- Carries an action camera of up to 160 g on the nose of a quadcopter. It should flex in a crash and spare the camera.
- Load: 11 N in hard flight.
- Datum: roof's top face, below the camera's hinge; y aft, z up, mm.
- The camera's foot has two fingers, 3 thick, that take the usual three-prong hinge: 3 centre prong, 3.2 gaps, M5 thumb screw. Its loose M5 nut, 8 across flats, must be held from turning.
- Four M3 × 10 screws, heads 5.7, at (±14, −8.1) and (±14, 9.7). They pass a 2 roof into threads up to 5.8 deep and need at least 4 of engagement.
- The roof reaches y −13.6 in front and is about 37 wide.
- Outdoor use. Yearly number: 800.

Flexing in a crash points to TPU, moulded in one piece with its prongs. A pin from each side forms the hinge hole.

The base is 3 mm thick and follows the roof's nose. Each screw head has a soft seat 0.5 mm high and is driven until it is flat. The screw then stands 10 − 2 − 3 = 5 mm in its thread, inside the 5.8 mm limit, and 4.5 mm before that.

A plinth 20 mm wide stiffens the prongs' roots. The centre prong is 3 mm with 3.2 mm gaps, as the camera needs. The outer two are free, so I make them 4.3 mm for stiffness and to house the nut. Its hexagon in the left prong is 7.9 mm across flats and 2.5 mm deep, so the soft walls grip the 8 mm nut.

The hinge sits 13.2 mm above the roof with a 5.3 mm hole. The sides and gaps have 0.5° of draft. How much the camera sways at 11 N is to be tested.

The part in CadQuery (millimetres):

```python
"""Action camera mount."""

import math
import cadquery as cq

MOUNT_T = 3
M3_CLEAR = 3.2
PLAY = 0.2
DRAFT = 0.5
SEAT_H = 0.5  # soft seat under a screw's head, which is driven until this is pressed flat
OUTER_R = 0.8
THROUGH = 40  # a cut that clears any small piece
CAGE_SCREW_X = 14
NOSE_SCREW_YS = (-77.6, -59.8)
BUTTON_D = 5.7
NOSE_DECK = [(6.3, -78.8), (10.1, -83.1), (17.2, -80.3), (18.7, -66.8), (16.9, -64.8)]
HINGE_Y, HINGE_Z, HINGE_D, HINGE_RECESS_D, HINGE_RECESS = -69.5, 13.2, 5.3, 9.4, 1.2
HINGE_NUT_AF, HINGE_NUT_DEPTH = 7.9, 2.5  # in the left prong: grips an ISO 4032 M5 nut, 8 across flats
PRONG_T, PRONG_GAP, PRONGS_HALF, PLINTH_HALF, PLINTH_H = 3, 3.2, 9, 10, 5.2
MOUNT_REAR = [(16.9, -56.6), (10.4, -54.1), (6.5, -56.7)]
PRONG_SIDE = [(-7.3, 0, 0), (12.5, 0, 0), (12.5, MOUNT_T, 0), (4.6, 17.8, 4), (-0.5, 19.4, 4), (-7.1, 16.2, 3)]
PRONG_GAP_SIDE = [(-8, 5.5), (3.5, 5.5), (13, 11.4), (13, 21), (-8, 21)]
PRONG_EDGE, MOUNT_EDGE = 0.4, 0.6


def both_sides(half):
    """The corners of an outline that is symmetric in x."""
    return [*half, *[(-x, y) for x, y in reversed(half)]]


def lean(height):
    """What draft takes off a side over this height."""
    return height * math.tan(math.radians(DRAFT))


NOSE_HOLES = [(x, y - HINGE_Y) for y in NOSE_SCREW_YS for x in (CAGE_SCREW_X, -CAGE_SCREW_X)]

top = 2 * HINGE_Z
front = [(PLINTH_HALF, 0), (PLINTH_HALF, PLINTH_H), (PRONGS_HALF + lean(HINGE_Z - PLINTH_H - 1), PLINTH_H + 1), (PRONGS_HALF - lean(HINGE_Z), top)]
inner, outer = PRONG_T / 2, PRONG_T / 2 + PRONG_GAP
gap = [(inner + lean(HINGE_Z), 0), (outer - lean(HINGE_Z), 0), (outer + lean(HINGE_Z), top), (inner - lean(HINGE_Z), top)]

# prongs and plinth: the side view, rounded, within the drafted front view
side_plane = cq.Workplane("YZ", origin=(-PLINTH_HALF, 0, 0))
front_plane = cq.Workplane("XZ", origin=(0, THROUGH, 0))
mount = side_plane.polyline([(y, z) for y, z, _ in PRONG_SIDE]).close().extrude(2 * PLINTH_HALF)
for y, z, radius in PRONG_SIDE:
    if radius:
        mount = mount.edges(cq.selectors.NearestToPointSelector((0, y, z))).fillet(radius)
mount = (
    mount.intersect(front_plane.polyline(both_sides(front)).close().extrude(2 * THROUGH))
    .edges()
    .filter(lambda e: abs(e.Center().x) > PRONGS_HALF - 1 and e.Center().z > PLINTH_H + 2)
    .chamfer(PRONG_EDGE)
)

# gaps between the prongs
depth = cq.Workplane("YZ", origin=(-PLINTH_HALF, 0, 0)).polyline(PRONG_GAP_SIDE).close().extrude(2 * PLINTH_HALF)
slot = cq.Workplane("XZ", origin=(0, THROUGH, 0)).polyline(gap).close().extrude(2 * THROUGH).intersect(depth)
mount = mount.cut(slot).cut(slot.mirror("YZ"))

# base
base = (
    cq.Workplane("XY")
    .polyline([(x, y - HINGE_Y) for x, y in both_sides([*NOSE_DECK, *MOUNT_REAR])])
    .close()
    .extrude(MOUNT_T)
    .edges("|Z")
    .fillet(OUTER_R)
    .faces(">Z")
    .chamfer(MOUNT_EDGE)
)
mount = mount.union(base)

# hinge screw and its nut
hinge = cq.Plane(origin=(-PRONGS_HALF - PLAY, 0, HINGE_Z), xDir=(0, 1, 0), normal=(-1, 0, 0))
mount = (
    mount.copyWorkplane(cq.Workplane(hinge))
    .pushPoints([(0, 0)])
    .cboreHole(HINGE_D, HINGE_RECESS_D, HINGE_RECESS + PLAY, THROUGH)
)
nut_r = HINGE_NUT_AF / 2 / math.cos(math.radians(30))
nut_corners = [(nut_r * math.cos(math.radians(a)), nut_r * math.sin(math.radians(a))) for a in range(0, 360, 60)]
nut = (
    cq.Workplane("YZ", origin=(PRONGS_HALF - HINGE_NUT_DEPTH, 0, HINGE_Z))
    .polyline(nut_corners)
    .close()
    .extrude(THROUGH)
)
mount = mount.cut(nut)

# screw seats and holes
seats = (
    cq.Workplane("XY", origin=(0, 0, MOUNT_T - MOUNT_EDGE))
    .pushPoints(NOSE_HOLES)
    .circle(BUTTON_D / 2)
    .extrude(SEAT_H + MOUNT_EDGE)
)
holes = (
    cq.Workplane("XY", origin=(0, 0, -1))
    .pushPoints(NOSE_HOLES)
    .circle(M3_CLEAR / 2)
    .extrude(THROUGH)
)
mount = mount.union(seats).cut(holes)

result = mount
```
